Spacing twenty sprags evenly round a clutch, and holding them as a set before assembly, is this part's job. Heights are from the underside of a flat side ring that must hang from it; the upper face of a sheet retainer, which it must also hold, is at 14.7 mm. Each has ten catches, 36 degrees apart, reaching in to a radius of 28.2 mm from a 29.2 mm opening; the upper ones are turned 18 degrees from the lower. Midway between its catches each ring also has ten lobes of 5 mm radius, which reach in to a radius of 27 mm between the bows and keep the part from turning in the ring. The sprags move between 2.5 and 14.1 mm. Their feet are round, of 4.3 mm radius, centred on a 30.95 mm radius. Inside is a 53.3 mm hub, which enters with a 50.3 mm nose while the sprags must not drop further in than that. There is free room from 3 mm below the datum up to 17.4 mm. It sees oil and a torque of about 2 Nm; 30,000 a year.

One wire does it all. It runs up and down round the circle, making twenty bars with ten bows below and ten above, and the bows snap over the catches of both rings. Its two ends face each other in one lower bow, so nothing needs welding.

The wire is 1.5 mm, with the bars on a 28.4 mm radius. That leaves 7.4 mm between neighbours, less than the widest part of a foot, so the bars cradle the sprags at about 52 mm across and the nose still enters. With the hub in place each foot has about 0.3 mm to spare on either side.

The lower bows are half round. The upper ones are flat with corners of 2 mm centre-line radius, because half-round bows would close in on the sprags' upper ends by more than 1 mm. Corners so tight call for soft wire: annealed spring steel is bent, then hardened and tempered so that the bows snap, and tumbled.

CAD program (OpenSCAD, mm):

```openscad
// Cage. Round bows at the bottom and flat bows at the top, joined by upright bars; the wire's ends face each other in the first bow.
//
// The solid's z = 0 is the lowest point of the wire's centre line, 0.75 below the underside of the side ring.

$fn = 96;
wire_facets = 48;  // round the wire

web_top = 7.5;
hub_flange_z = 2.5;
hub_flange = 4;
gear_z = hub_flange_z + hub_flange;
race_height = 16;
race_z = gear_z + web_top + 1.5;  // clear of the web through all the gear's end float
recess_depth = 1;
sheet = 0.6;
step = 2.3;
lobes = 10;
retainer_z = race_z + race_height - recess_depth - step;
sprags = 2 * lobes;  // one under each lobe and one under each upper bow of the cage
sprag_length = 11;
end_play = 0.3;
sprag_z = retainer_z - end_play - sprag_length;
side_ring_height = 2.5;
side_ring_z = sprag_z - end_play - side_ring_height;
wire_d = 1.5;
bar_circle_r = 28.4;
wire_bend_r = 2;  // the upper bows' corners stay clear of the sprags; so tight, they are bent soft and then hardened
split_angle = 2;
bow_r = bar_circle_r * sin(180 / sprags);  // of the round lower bows
bow_circle_r = bar_circle_r * cos(180 / sprags);  // at the middle of a bow
cage_z = side_ring_z - wire_d / 2;  // the lowest point of the wire's centre line
cage_height = retainer_z + sheet + wire_d / 2 - cage_z;

// Evenly spaced angles along an arc, both ends included.
function arc_angles(from, to) =
    let (steps = ceil(abs(to - from) * $fn / 360))
    [for (i = [0 : steps]) from + (to - from) * i / steps];

// A bow is a list of [turn about z, across, high, slope of the wire, roll of its section].

// The k-th lower bow between two angles, counted from its lowest point.
function lower_bow(k, from = -90, to = 90) = [
    for (a = arc_angles(from, to))
        [k * 360 / lobes, bow_r * sin(a), bow_r * (1 - cos(a)), a, 0]
];

// The flat bow before the k-th lower bow, with rounded corners.
// Its roll keeps the facets straight along the upright bars.
function upper_bow(k) = [
    for (side = [-1, 1], a = side < 0 ? arc_angles(90, 0) : arc_angles(0, -90))
        [
            (k - 0.5) * 360 / lobes,
            side * (bow_r - wire_bend_r) - wire_bend_r * sin(a),
            cage_height - wire_bend_r * (1 - cos(a)),
            a,
            180 / lobes
        ]
];

// A point on the wire's skin, at an angle round its section.
function on_skin(p, angle) =
    let (
        out = bow_circle_r + wire_d / 2 * cos(angle + p[4]),
        side = wire_d / 2 * sin(angle + p[4]),
        across = p[1] - side * sin(p[3]),
        high = p[2] + side * cos(p[3])
    )
    [
        out * cos(p[0]) - across * sin(p[0]),
        out * sin(p[0]) + across * cos(p[0]),
        high
    ];

// Sweeps the wire's round section along the path and closes both ends.
module wire(path) {
    n = wire_facets;
    last = len(path) - 1;

    polyhedron(
        points = [for (p = path, i = [0 : n - 1]) on_skin(p, i * 360 / n)],
        faces = [
            [for (i = [n - 1 : -1 : 0]) i],
            for (j = [0 : last - 1], i = [0 : n - 1])
                let (next = (i + 1) % n)
                [j * n + i, j * n + next, (j + 1) * n + next, (j + 1) * n + i],
            [for (i = [0 : n - 1]) last * n + i]
        ],
        convexity = 10
    );
}

path = [
    each lower_bow(0, from = split_angle),
    for (k = [1 : lobes])
        each concat(
            upper_bow(k),
            lower_bow(k, to = k < lobes ? 90 : -split_angle)
        )
];

wire(path);
```
